At the end of a roller line, a blade rises to bring two steel plates flush, then sinks out of the way. Heights count from the underside of the stand's shelf.

- An oil cylinder hangs under the shelf and lifts the blade by 150. Its flange is 78 wide. Its rod has an M12 thread 16 long, with its shoulder at 15 when down.
- Guides: a slot of 152 x 22 from 235 to 250, and two slots of 31.4 x 21.4 in the 12 mm shelf, 120 apart. All must guide in both end positions.
- The work's underside is at 260. Raised, the blade must stand at least 100 above that; lowered, it must not rise above 250.
- Load: 25 kN at a height of 280.
- A switch at -145, beside the blade's edge, must detect the lowered position.
- Sixty are needed each year.

The cylinder occupies the middle, so the blade straddles it on two legs. They are 30 wide with 90 mm between them, clear of the 78 mm flange. They reach 165 mm below the rod's seat, so with the blade raised their ends are still level with the shelf's underside. When down, one of them covers most of the switch's face.

The blade is 150 wide, 20 thick and 399 high. Lowered, its top is 1 mm below the upper guide's face; raised, it stands 139 mm above the work's underside.

The legs are the weak section. The load passes 37 mm above the upper guide and puts 4 kN on the shelf. At the root of the legs, 159 mm away, that is 0.63 kN m on two sections of 30 x 20, or 157 MPa. S355 leaves a factor of 2.2. The shape is laser-cut, and one M12 hole is tapped for the rod.

CAD program (CadQuery, mm):

```python
"""Stop blade. Y is up from the rod's seat, which lies 15 above the shelf's underside when the blade is down.

STOP_Z gives the lowered blade's foot, seat and top from the floor, which is 355 below the shelf's underside.
"""

import cadquery as cq

STOP_W = 150
STOP_T = 20
STOP_Z = (205, 370, 604)
STOP_LEG = 30
UP = (True, False, False)


def tap_depth(m):
    return 2 * m


foot, top = STOP_Z[0] - STOP_Z[1], STOP_Z[2] - STOP_Z[1]
gap = (
    cq.Workplane("XY", origin=(0, 2 * foot, 0))
    .box(STOP_W - 2 * STOP_LEG, -2 * foot, STOP_T, centered=UP)
    .edges("|Z")
    .fillet(5)
)
result = (
    cq.Workplane("XY", origin=(0, foot, 0))
    .box(STOP_W, top - foot, STOP_T, centered=UP)
    .edges("|Z")
    .fillet(3)
    .cut(gap)
    .copyWorkplane(cq.Workplane("XZ", origin=(0, 0, STOP_T / 2)))
    .pushPoints([(0, 0)])
    .hole(12, tap_depth(12))
)
```
